On an outrunner motor this cover joins the magnet ring to the shaft and seats the propeller. It turns at up to 21,500 rpm and passes 0.3 N m. The datum is the upper face of a 6.6 mm collar on the shaft, on which the cover stands. Above it the shaft is 5.53 mm thick for 3.8 mm, then 5 mm; the propeller, with a 13.5 mm hub, is clamped down at +4.1 mm. The steel ring is 31.5 mm outside and 28.7 mm inside, with its top at -1.9 mm. Fourteen magnets, each 5.0 mm wide, are evenly spaced inside it with their tops at -2.9 mm, and this part should set their spacing and height. The coils reach up to -1.5 mm and need cooling air. The motors are used outdoors, 200,000 a year.

At this speed everything must run true to the bore, so I turn the bell from 7075-T6 bar, then mill its windows and notches. The bore is 5.5 mm, a 0.03 mm press on the shaft, and the propeller sits on a 12 mm face.

A thin spigot, 28.66 mm across, enters the steel ring and is bonded there. Fourteen notches in it, 5.1 mm wide and 1.5 mm deep, take the magnet tops with 0.1 mm of play and so set both pitch and height.

Five large windows let air through to the coils and leave spokes 1.8 mm wide. Each spoke passes 0.3/(5 x 0.0135) = 4.4 N at its outer end. Over its 4.5 mm length that is 20 N mm, under 30 MPa even at the thin end, which is 1.4 mm deep. The underside is flat and clears the coils by 1.5 mm. The top slopes down from the seat, so the spokes are deepest near the hub, and ends in a rounded shoulder.

The part in CadQuery (millimetres):

```python
"""Bell. z runs up from the motor's mounting face; the datum, the collar's upper face, is at z = 16.4."""

import math
import cadquery as cq

STATOR_H = 7
STATOR_Z = 6.5
MAGNETS = 14
GLUE = 0.02
BELL_D = 31.5
RING_ID = 28.7
RING_TOP = 14.5
SEAT_Z, SEAT_R, BELL_BROW, BELL_EDGE_R = 20.5, 6, 17, 2.5
MAGNET_TOP, SPIGOT_ID, NOTCH_W, NOTCH_H = STATOR_Z + STATOR_H, 27, 5.1, 1.5  # each magnet seats in a notch of the bell's spigot, with 0.1 of play
SPIGOT_Z = MAGNET_TOP - NOTCH_H
SPOKES = 5
SPOKE_W = 1.8
BELL_WINDOW_R = 14.4
BELL_WINDOW_FILLET = 1.6
WINDOW_FLOOR = 15.6
WINDOW_APEX, WINDOW_KNEE = 6.2, 9  # along a window's middle, and along its spokes
COLLAR_TOP = 16.4
BELL_BORE = 5.5
EDGE = 0.3


def bell_window():
    """A fan between two spokes, pointed toward the hub."""
    turn = math.pi / SPOKES
    far_along = math.sqrt(BELL_WINDOW_R**2 - (SPOKE_W / 2) ** 2)
    knee, far = (
        (along * math.cos(turn) + SPOKE_W / 2 * math.sin(turn), along * math.sin(turn) - SPOKE_W / 2 * math.cos(turn))
        for along in (WINDOW_KNEE, far_along)
    )
    return (
        cq.Workplane("XY", origin=(0, 0, WINDOW_FLOOR))
        .moveTo(WINDOW_APEX, 0)
        .lineTo(knee[0], -knee[1])
        .lineTo(far[0], -far[1])
        .threePointArc((BELL_WINDOW_R, 0), far)
        .lineTo(*knee)
        .close()
        .extrude(SEAT_Z)
        .edges("|Z").edges("not >X").fillet(2.5 * BELL_WINDOW_FILLET)
        .edges("|Z").edges(">X").fillet(BELL_WINDOW_FILLET)
    )


def bell_body():
    rim, spigot, bore = BELL_D / 2, RING_ID / 2 - GLUE, BELL_BORE / 2
    return (
        cq.Workplane("XZ")
        .polyline([
            (bore + EDGE, COLLAR_TOP), (SPIGOT_ID / 2, COLLAR_TOP), (SPIGOT_ID / 2, SPIGOT_Z), (spigot, SPIGOT_Z), (spigot, RING_TOP), (rim, RING_TOP),
            (rim, BELL_BROW), (SEAT_R, SEAT_Z), (bore, SEAT_Z), (bore, COLLAR_TOP + EDGE),
        ])
        .close()
        .revolve(360, (0, 0, 0), (0, 1, 0))
        .edges(cq.selectors.NearestToPointSelector((0, 0, BELL_BROW)))
        .fillet(BELL_EDGE_R)
    )


bell = bell_body()

window = bell_window()
for i in range(SPOKES):
    bell = bell.cut(window.rotate((0, 0, 0), (0, 0, 1), i * 360 / SPOKES))

notches = (
    cq.Workplane("XY")
    .polarArray(SPIGOT_ID / 2, 0, 360, MAGNETS)
    .rect(BELL_D - SPIGOT_ID, NOTCH_W)
    .extrude(MAGNET_TOP)
)

result = bell.cut(notches)
```
